This part closes the mouth of a winch hook, so that a slack rope can't let it drop off a boat's bow eye. It swings on a 3 mm rivet through a boss on the hook, 11.2 mm wide. A coil spring, 9 mm across outside and 5.6 mm long, surrounds one half of the boss, and its leg pushes the part shut with about 58 N mm.

Shut, it rests on the inside of the hook's point, which lies 24 mm below the rivet and 9.5 mm to the outside. A ring pushes it inward by about 44 degrees. It carries no pull, but lives outdoors and is worked by thumb. 50,000 a year.

The forces are small, so 0.8 mm DC01 sheet is enough, if it is folded to a channel for stiffness. A progressive die cuts and bends it, and zinc plating follows.

The channel is 12 mm wide inside, which leaves 0.8 mm of play over the boss. Its back lies 4.7 mm from the rivet's axis, just clear of the 9 mm spring, and gives the spring's leg a flat to push on.

It reaches 25 mm from the rivet, so the end of its back meets the inside of the hook's point. The cheeks are deepest round the rivet, where they need metal about the hole, and taper to 3.5 mm at the tip to leave room in the hook's bowl.

The holes are 3 mm, so the rivet grips the latch and turns with it in the hook.

CAD program (CadQuery, mm):

```python
"""Latch. A channel along +x from its pivot; the cheeks taper to the tip."""

import cadquery as cq

LUG_R = 4.5
LATCH_PIN = 3
LATCH_T = 0.8
LATCH_BEND_R = 0.5
LATCH_L = 25
LATCH_IN = 12
LATCH_BACK = 4.7


def channel_block(back, width, radius):
    """A block from the back to the cheeks' open side, its back edges rounded."""
    return (
        cq.Workplane("XY")
        .box(LATCH_L + LUG_R, LUG_R + 1 - back, width, centered=(False, False, True))
        .translate((-LUG_R, back, 0))
        .edges("|X and <Y")
        .fillet(radius)
    )


def latch_side():
    back = -LATCH_BACK - LATCH_T
    corners = [(-LUG_R, back, 0), (LATCH_L, back, 0), (LATCH_L, -2, 1), (LATCH_L / 2, 2, 20), (-LUG_R, LUG_R + 1, 4)]
    side = (
        cq.Workplane("XY", origin=(0, 0, -LATCH_IN))
        .polyline([c[:2] for c in corners])
        .close()
        .moveTo(0, 0)
        .circle(LATCH_PIN / 2)
        .extrude(2 * LATCH_IN)
    )
    for x, y, r in corners:
        if r:
            side = side.edges(cq.selectors.NearestToPointSelector((x, y, 0))).fillet(r)
    return side


outer = channel_block(-LATCH_BACK - LATCH_T, LATCH_IN + 2 * LATCH_T, LATCH_BEND_R + LATCH_T)
inner = channel_block(-LATCH_BACK, LATCH_IN, LATCH_BEND_R)

result = outer.cut(inner).intersect(latch_side())
```
